- Carries one side of a motor-pump set on a machine's bed. A set has two feet: 12,000 a year.
- Heights are from the bed; other sizes are from the vertical plane through the motor's axis and from mid-length of its frame.
- The frame rests on a flat rail 9 mm wide and 88 mm long. Its underside must lie 7 mm up, which puts the axis at 56 mm. The rail's middle is 26 mm out, with two M5 threads opening downward, 30 mm either side of mid-length.
- Bed bolts are M5, 45 mm out and 35.5 mm either side of mid-length (IEC 56).
- A rib under the frame comes down to 1.8 mm above the bed, within 5.5 mm of the axis plane.
- Load: half of 6.5 kg, or 32 N, plus 0.89 N m / 90 mm = 10 N from torque.
- Coolant and swarf lie around it.

At 12,000 a year a die-cast A380 foot comes out with its slots and hollow formed; only two 5.5 mm screw holes are drilled.

The height is 7 mm, because that alone sets the axis at 56 mm. The frame's threads open downward, so the screws come from below and their heads must stay off the bed. The underside is therefore cored 4 mm deep, under a 3 mm deck. A button head of 2.75 mm on a 0.6 mm washer then clears the bed by 0.65 mm.

Around the bed bolts the foot stays solid over its full height, so tightening them cannot bend the deck. The slots are 10 x 6 mm and give an M5 bolt 5 mm of adjustment across the motor.

The inner edge stands 16 mm from the axis plane, well clear of the frame's rib. Both ends are alike, so the same casting, turned round, fits the other side. Outer walls have 3° of draft.

The model, in CadQuery:

```python
"""Foot."""

import cadquery as cq

CLEAR = {4: 4.5, 5: 5.5, 6: 6.4}
RAIL_X = 26
FOOT_IN, FOOT_OUT, FOOT_L, FOOT_H, FOOT_R, FOOT_WALL, FOOT_DRAFT = 16, 54, 86, 7, 6, 3, 3
HOLES_ACROSS, HOLES_ALONG, SLOT_L, SLOT_W = 90, 71, 10, 6
FOOT_SCREW_PITCH = 60


def outline(*points):
    """A closed section through (u, v)."""
    return cq.Sketch().polygon([*points, points[0]])


def foot_casting():
    """The right foot, about the motor's middle."""
    # Cored out underneath between the bolt pads
    edge, rib, pad_x, pad_y = FOOT_OUT - FOOT_WALL, FOOT_L / 2 - FOOT_WALL, (HOLES_ACROSS - SLOT_L) / 2 - FOOT_WALL, (HOLES_ALONG - SLOT_W) / 2 - FOOT_WALL
    deck = FOOT_H - FOOT_WALL
    section = (
        outline((FOOT_IN, -FOOT_L / 2), (FOOT_OUT, -FOOT_L / 2), (FOOT_OUT, FOOT_L / 2), (FOOT_IN, FOOT_L / 2))
        .vertices("<X").fillet(2)
        .reset()
        .vertices(">X").fillet(FOOT_R)
        .reset()
    )
    core = (
        outline((FOOT_IN + FOOT_WALL, FOOT_WALL / 2), (edge, FOOT_WALL / 2), (edge, pad_y), (pad_x, pad_y), (pad_x, rib),
                (FOOT_IN + FOOT_WALL, rib))
        .vertices().fillet(2)
        .reset()
    )
    pocket = cq.Workplane("XY").placeSketch(core).extrude(deck, taper=2 * FOOT_DRAFT)
    slots = (
        cq.Workplane("XY")
        .pushPoints([(HOLES_ACROSS / 2, s * HOLES_ALONG / 2) for s in (-1, 1)])
        .slot2D(SLOT_L, SLOT_W)
        .extrude(FOOT_H, taper=-FOOT_DRAFT)
    )
    return (
        cq.Workplane("XY")
        .placeSketch(section)
        .extrude(FOOT_H, taper=FOOT_DRAFT)
        .faces(">Z").edges().fillet(0.8)
        .cut(pocket)
        .cut(pocket.mirror("XZ"))
        .edges(cq.selectors.BoxSelector((0, -FOOT_L, deck - 0.01), (2 * FOOT_OUT, FOOT_L, deck + 0.01)))
        .fillet(1)
        .cut(slots)
    )


FOOT_SCREWS = [(RAIL_X, s * FOOT_SCREW_PITCH / 2) for s in (-1, 1)]

result = (
    foot_casting()
    .faces(">Z").workplane(origin=(0, 0, 0))
    .pushPoints(FOOT_SCREWS)
    .hole(CLEAR[5])
)
```
